The friction ring of a small holding brake. It is fixed to a steel hub that turns with the motor shaft: a flat disc 38 mm across, with a centring step 25.8 mm in diameter and 0.8 mm high. A flat steel plate, 50 mm outside with a 9 mm bore, presses on the ring with 63 N when new and 60 N when worn.

The brake must hold at least 0.25 N m, dry, up to 90 °C. When released, the plate stands off by only 0.15 mm, so the ring must run true. The hub is reset along the shaft after each 0.15 mm of wear, and we want at least five resets before the ring is replaced. One a motor, 20,000 a year.

A dry holding brake wants steady friction and slow wear, so I choose a resin-bonded friction compound. A weighed charge is pressed hot in a closed mould, which gives the ring nearly finished.

It uses the full disc: 38 mm outside, with a 26 mm bore that drops over the step. The mean radius is 16 mm. With friction of 0.35 the worn springs give 60 × 0.35 × 0.016 = 0.34 N m, and the pressure is only about 0.1 MPa.

The thickness is 2 mm. The plate would meet the steel step after 2 - 0.8 = 1.2 mm of wear, which allows seven resets. Both rims taper by 1.5° to leave the mould. The model shows the ring as faced: it is pressed 2.3 mm thick, bonded to the hub and faced there to 2 mm, because glue and pressing together could not keep it true enough for a 0.15 mm gap.

The model, in CadQuery:

```python
"""Brake lining, as faced on its hub; it is pressed 0.3 thicker."""

from math import radians, tan
import cadquery as cq

LINING_D = 38
LINING_BORE = 26
LINING_THICK = 2


def lean(height, draft):
    return height * tan(radians(draft))


thick = LINING_THICK

side = lean(thick, 1.5)
lining = (
    cq.Workplane("XZ")
    .polyline([
        (LINING_BORE / 2, 0),
        (LINING_D / 2, 0),
        (LINING_D / 2 - side, thick),
        (LINING_BORE / 2 + side, thick),
    ])
    .close()
    .revolve(360, (0, 0, 0), (0, 1, 0))
)

result = lining
```
